- Sits in the middle of a vibrating feeder bowl, sends the parts outward to the climbing ledge, and clamps the bowl to its drive.
- Datum: the bowl's axis, on its flat floor.
- The ledge starts at floor level and climbs 38.5 mm over 300 degrees, the way the cups travel; its inner edge is at radius 136, and the bowl's wall at radius 158.
- One M12 screw with a washer 24 mm across runs down the axis, through the 3 mm floor into a plate 15 mm thick.
- A locating pin at radius 30 ends flush with the floor.
- Parts are steel cups 16 mm across and 14 mm high, up to 50 N of them. None may jam at the edge.
- The bowl twists at 50 Hz.
- 12 a year.

Cups under vibration need only a slight slope to drift outward. The cone falls from 20 mm at the washer's seat to 6 mm at the rim, over 119 mm of radius: 6.7 degrees. A steeper one would take up room for cups.

It is 268 across, which leaves 2 mm to the ledge where that is low, far too little for a 16 mm cup to enter. After half a turn the ledge is high enough for cups to pass under it, and they drop off the rim into a lane 24 mm wide along the bowl's wall. A cup measures 21 mm from corner to corner, so it can't wedge across the lane, and the headroom grows the way it travels, round to the ledge's start. The rim is 6 mm high rather than a feather edge that would bend and lift.

The top has a flat 30 mm across for the 24 mm washer, and a 13.5 mm hole for the M12 screw. Through 20 mm of cone the clamping force spreads, at about 30 degrees, from the washer to a patch of floor some 47 mm across; the rest of the flat underside only lies on the floor and keeps the pin covered. I turn it from a slice of 6061 bar, since steel would add nearly three times the mass to what the magnet has to shake. It is coated like the bowl.

The part in CadQuery (millimetres):

```python
"""Bowl cone."""

import cadquery as cq

CLEARANCE = {3: 3.4, 4: 4.5, 5: 5.5, 6: 6.6, 8: 9, 10: 11, 12: 13.5}
CONE_D, CONE_H, CONE_RIM = 268, 20, 6

CONE_PROFILE = [(CONE_D / 2, 0), (CONE_D / 2, CONE_RIM), (15, CONE_H)]

result = (
    cq.Workplane("XZ")
    .polyline([(0, 0), *CONE_PROFILE, (0, CONE_H)])
    .close()
    .revolve(360, (0, 0), (0, 1))
    .cut(cq.Workplane("XY").circle(CLEARANCE[12] / 2).extrude(CONE_H))
)
```
